At the inner end of a robot's shoulder, a 13.47 mm shaft end stands in the 20 mm bore of a 6004 bearing. This part must centre it there and hold the shaft endways. Heights count outward from the bearing's outer face.

- Bearing: 12 mm wide; only its inner ring, up to 25 mm diameter, may be touched.
- Shaft: ends at −2.5 mm, with an M8 thread on its axis; the 13.47 mm diameter runs 13 mm back.
- Screw: M8 countersunk, 90°, head 15.8 mm, its top at +5.1 mm, tightened to 3 N m. Its force must not squeeze the bearings.
- A trim cap with a 13.0 mm bore is pressed on; its underside lies at +0.8 mm and its bore is straight up to +2.8 mm.
- Radial load about 120 N. It must come out by hand. 100 a year.

One turned piece of 6061-T6 does the centring and the holding. A 19.98 mm plug reaches 9 mm into the bearing, and a 13.5 mm socket, 6.5 mm deep, slips over the shaft. The wall between them is 3.2 mm, and both diameters are cut in one chucking, so they run true to each other.

The socket's floor bottoms on the shaft just as the flange reaches the bearing. The screw's force therefore goes from its head through the floor into the shaft, and not through the balls. That holds at the drawn lengths. Where the printed bracket that holds the two bearings comes out long, the flange lands first, and the balls carry what it takes to spring the bracket until the floor bottoms; where it comes out short, the shaft has that much end play. So before this part goes in, push the shaft and the bearing's inner ring home and measure from the ring's face down to the shaft's end. Where that is over 2.5 mm, face the flange's underside by the difference; where it is under, deepen the socket by it. The flange is 23 mm across, which keeps it on the inner ring, and 0.8 mm thick, where the trim cap rests. Above it a 13.05 mm spigot gives the trim 0.05 mm of press. The 8.1 mm bore opens into a 90° countersink for the screw.

CAD program (FreeCAD, mm):

```python
"""Shaft cap. A bush that fills the 6004, slips over the shaft's end and bottoms on it. z = 0 lies 0.3 mm outside the bearing's outer face."""

import FreeCAD as App
import Part
from FreeCAD import Vector

M8 = 8
M8_HEAD = 15.8
M8_HEAD_HEIGHT = 4.65
LARGE_BORE = 20
LEAD_IN = 0.4
CAP_HEIGHT = 4.8
CAP_LIFT = 0.5
CAP_BORE = 13
CAP_GRIP = 0.05
BUSH_FIT, BUSH_BORE, BUSH_CHAMFER = 0.02, 8.1, 0.3  # the journal under the bearing's bore
FLANGE_Z = -0.3
BUSH_TOP = 2.2
PIVOT_SCREW = 20
BRACKET_X1 = 154.8
SHAFT_END_D = 13.5
SHAFT_END = BRACKET_X1 - 2.5
SHAFT_CAP_D, SHAFT_CAP_PLUG, SHAFT_CAP_FLOOR = 23, 9, FLANGE_Z + SHAFT_END - BRACKET_X1  # its flange lies on the 6004's inner ring


def turned(*points):
    """The solid of the profile (radius, z) about z."""
    corners = [Vector(radius, 0, z) for radius, z in points]
    face = Part.Face(Part.makePolygon(corners + corners[:1]))
    return face.revolve(Vector(0, 0, 0), Vector(0, 0, 1), 360)


def pivot_countersink(bore):
    """For the M8 countersunk head, whose top lies flush with the trim cap."""
    rim, cone = M8_HEAD / 2 + 0.3, CAP_HEIGHT - M8_HEAD_HEIGHT - M8 / 2
    return turned((0, CAP_HEIGHT), (rim, CAP_HEIGHT), (rim, cone + rim), (bore / 2, cone + bore / 2), (bore / 2, -PIVOT_SCREW), (0, -PIVOT_SCREW))


def bush_profile(bore, end, steps):
    """Radius and z of a bush's outside: the journal in a bearing's bore, the steps up to its flange, and the spigot for the trim cap."""
    journal, spigot, c = (bore - BUSH_FIT) / 2, (CAP_BORE + CAP_GRIP) / 2, BUSH_CHAMFER
    return [(journal - c, end), (journal, end + c), (journal, steps[0][1]), *steps, (steps[-1][0], CAP_LIFT), (spigot, CAP_LIFT), (spigot, BUSH_TOP - c), (spigot - c / 2, BUSH_TOP)]


def shaft_cap_profile():
    return bush_profile(LARGE_BORE, FLANGE_Z - SHAFT_CAP_PLUG, [(SHAFT_CAP_D / 2, FLANGE_Z)])


def bush(profile):
    """The screw clamps it to the shaft's end, metal on metal, at 3 N m"""
    body = turned((0, profile[0][1]), *profile, (0, BUSH_TOP))
    return body.cut(pivot_countersink(BUSH_BORE))


r, end = SHAFT_END_D / 2, FLANGE_Z - SHAFT_CAP_PLUG
cap = bush(shaft_cap_profile())
cap = cap.cut(turned((0, end), (r + LEAD_IN, end), (r, end + LEAD_IN), (r, SHAFT_CAP_FLOOR), (0, SHAFT_CAP_FLOOR)))

result = cap.removeSplitter()
Part.show(result)
```
